The corners of a hot manifold bar are held 22 mm above a cool nozzle plate, each by an M6 screw that passes through the bar into the plate. This part keeps that distance round the screw.

- Bar at 250 °C in usual work and 300 at most; plate at 50 °C.
- As it heats, the bar's corner moves up to 0.47 mm sideways relative to the screw. The part may move with either side and must not bind on the screw.
- The screw is only snug: about 1.3 kN cold.
- No more than 12 W may leak through each one.
- All four under a bar must be the same height.
- Yearly need: 800, at low cost.

With only a snug screw to carry, the wall can be thin, and a thin wall is also what keeps the heat in. I make a tube 11 mm outside and 7 inside, 22 long. At 16 W/mK, stainless steel passes 16 x 56.5 x 10⁻⁶ / 0.022 x 200 = 8 W. Plain carbon steel would pass about three times as much, and titanium would cost more for a few watts.

The 7 mm bore leaves 0.5 mm a side round the M6 screw, just more than the 0.47 mm of movement, so the sleeve can travel with the bar or stay on the plate. Only a sleeve centred within 0.03 mm is sure to travel the whole way. One that sits further off may come up against the screw; the bar then slides over it, and as friction on the plate takes most of the drag, it does not jam.

The chamfered end has the least area, 40 mm2, and sees about 32 MPa cold. Hot, it sees far more. With the bar at 300 °C, the bar's 36 mm and the sleeve grow by 0.12 + 0.06 mm, but the screw, at 300 °C under its head and 50 °C in the plate, by only 0.11 mm. The 0.07 mm between them, at about 64 kN/mm for screw and stack together, adds 4.5 kN. That makes 5.8 kN, or 145 MPa. Annealed 303 yields at about 190 MPa when cool but at only about 110 at 300 °C, so the chamfered end goes on the plate; the full end, on the bar, sees about 103 MPa. That leaves next to nothing, so I take cold-drawn bar, which yields at about 400 MPa when cool and keeps most of that at 300 °C. Free-cutting 303 turns quickly from bar, and both ends are then ground parallel and to one height.

CAD program (CadQuery, mm):

```python
"""Spacer sleeve."""

import cadquery as cq

BOLT_HOLE = 7
STAND_OFF = 22
SLEEVE_D = 11
EDGE = 0.5

result = (
    cq.Workplane("XY")
    .circle(SLEEVE_D / 2)
    .extrude(STAND_OFF)
    .faces(">Z")
    .edges()
    .chamfer(EDGE)
    .faces(">Z")
    .workplane()
    .hole(BOLT_HOLE)
)
```
